Three vacuum contacts have to close and open together from one mechanism. Your part ties their push rods.

From the middle rod's axis, the outer rods stand 272 mm to each side, all upright. Each has an M12 male thread with a shoulder above it. The mechanism drives the middle rod only. With the contacts closed, springs push up at each outer rod with 1.03 kN: 560 N from a coil, 30 mm outside, that bears on your underside, and 470 N through the rod.

A rubber buffer, 30 mm across, sits on your top face round each rod. You travel 14 mm up and down through slots 28 mm wide in the pole housings. The contacts have 3.9 mm of spring follow-through; the outer ones must keep 3 mm of it. Dry gas, 400 a year.

Stiffness matters as much as strength, since any bend of the arms comes off the outer contacts' follow-through. A bar 25 mm wide and 30 mm high bends 1,030 × 272³ / (3 × 206,000 × 56,250) = 0.6 mm at the outer rods, which leaves 3.3 mm.

The highest stress is at the middle hole, where 13 mm of width remains: 280 N m / 1,950 mm³ = 144 MPa, within S235.

The width leaves 1.5 mm a side in the slots. It also means the 30 mm coil and buffer overhang the bar by 2.5 mm front and back; they rest on the metal along the bar's length.

The shape is a plain length of rectangular bar, 580 mm long, so it is sawn and then drilled and tapped M12 right through at the three rods. Zinc plating protects it before the tank is closed.

CAD program (build123d, mm):

```python
"""Yoke. Carries the three push rods of a three-pole way."""

from build123d import *

PITCH = 272
YOKE_W = 25
YOKE_H = 30
CUT = Mode.SUBTRACT
ACROSS = {"x": (Plane.YZ, 1), "y": (Plane.XZ, -1), "z": (Plane.XY, 1)}


def slab(sketch, axis, span, mode=Mode.ADD):
    """A sketch extruded along an axis over a span. It is drawn in (y, z), (x, z) or (x, y)."""
    plane, sign = ACROSS[axis]
    extrude(plane.offset(sign * min(span)) * sketch, abs(span[1] - span[0]), dir=plane.z_dir * sign, mode=mode)


def boss(d, axis, span, centres=((0, 0),), mode=Mode.ADD):
    with BuildSketch() as circles:
        with Locations(*centres):
            Circle(d / 2)
    slab(circles.sketch, axis, span, mode)


def drill(d, axis, span, centres=((0, 0),)):
    boss(d, axis, span, centres, CUT)


def oblong(w, h, centres=((0, 0),), r=0):
    """Rectangles with corner radius r; at half the width they are slots."""
    with BuildSketch() as shapes:
        with Locations(*centres):
            if 2 * r == min(w, h):
                SlotOverall(max(w, h), min(w, h), rotation=90 * (h > w))
            elif r:
                RectangleRounded(w, h, r)
            else:
                Rectangle(w, h)
    return shapes.sketch


with BuildPart() as yoke:
    slab(oblong(2 * PITCH + 36, YOKE_W), "z", (0, YOKE_H))
    drill(12, "z", (0, YOKE_H), [(k * PITCH, 0) for k in (-1, 0, 1)])

result = yoke.part
```
